A laboratory mixer's tray stands on round natural-rubber columns, 16 mm across, that bend as it circles. This part ends a column, top and bottom, and the rubber is moulded onto it.
- The mounting faces above and below are parallel and 77.5 mm apart. At least 45 mm of rubber between the two end pieces must stay free to bend.
- Below: a steel plate with an M5 stud that stands 7 mm out of it.
- Above: the tray's floor, with an M5 screw that reaches 6.5 mm through it.
- Tightening either joint must not twist the rubber. There is access from the side.
- Each column carries up to 16 N of weight, and its top circles at a radius of 1.8 mm, up to 2,500 times a minute.
- Spills of water and 70% ethanol.
- 4,800 a year.

The rubber must hold on, and it must not be twisted when the joint is tightened. So the insert has a hexagon for a spanner and a shank for the rubber.

The hexagon is 16 mm across flats and 5 mm thick. The 16 mm column just fits on its face. The shank is 10 mm across and 10 mm long. With it the rubber bonds to about 515 mm², where a flat end would give 201 mm². Two inserts take 30 of the 77.5 mm and leave 47.5 mm of rubber to bend.

An M5 thread, 9 mm deep, takes the 7 mm of stud below and the 6.5 mm of screw above, so one part serves both ends. The drilled hole ends 2.3 mm short of the shank's tip, which keeps rubber out of the thread.

Hexagon bar of stainless steel 303 brings the flats with it; shank and thread are machined. The shank and the face round it are grit-blasted with alumina, as steel grit would leave specks that rust. The blasting is only a key for the bonding agent, which must be brushed or sprayed on there before the rubber is moulded.

The hexagon stands bare in spills of water. Free-cutting steel would be cheaper, but it would rust there, as a phosphate coat alone does not keep rust away. Stainless steel 303 needs no coat and still machines well.

The part in CadQuery (millimetres):

```python
"""Support insert. Its hexagon takes a spanner, so that no torque goes through the rubber.

Stainless steel 303; the shank and the face round it are grit-blasted for the bonding agent.
"""

from math import cos, radians, tan
import cadquery as cq

PITCH = {3: 0.5, 4: 0.7, 5: 0.8, 6: 1, 10: 1.5}
SUPPORT_D = 16
INSERT_FLANGE, INSERT_D, INSERT_L, INSERT_THREAD = 5, 10, 15, 9


def drill_depth(thread, depth):
    return depth + 3 * PITCH[thread]


def blind_hole(d, depth, thread=0):
    """A hole from z = 0 downward that ends in the drill's point; with a thread, depth is that of the thread."""
    r = (d - PITCH[d] if thread else d) / 2
    full = drill_depth(d, depth) if thread else depth
    step = [(d / 2, -depth), (r, -depth)] if thread else []
    return turned([(0, 0), (d / 2, 0), *step, (r, -full), (0, -full - r / tan(radians(59)))])


def turned(profile):
    """The solid of (radius, z) points about z."""
    return cq.Workplane("XZ").polyline(profile).close().revolve(360, (0, 0), (0, 1))


thread = blind_hole(5, INSERT_THREAD, thread=True)
result = (
    cq.Workplane("XY")
    .polygon(6, SUPPORT_D / cos(radians(30)))
    .extrude(-INSERT_FLANGE)
    .union(cq.Workplane("XY").circle(INSERT_D / 2).extrude(-INSERT_L))
    .cut(thread)
)
```
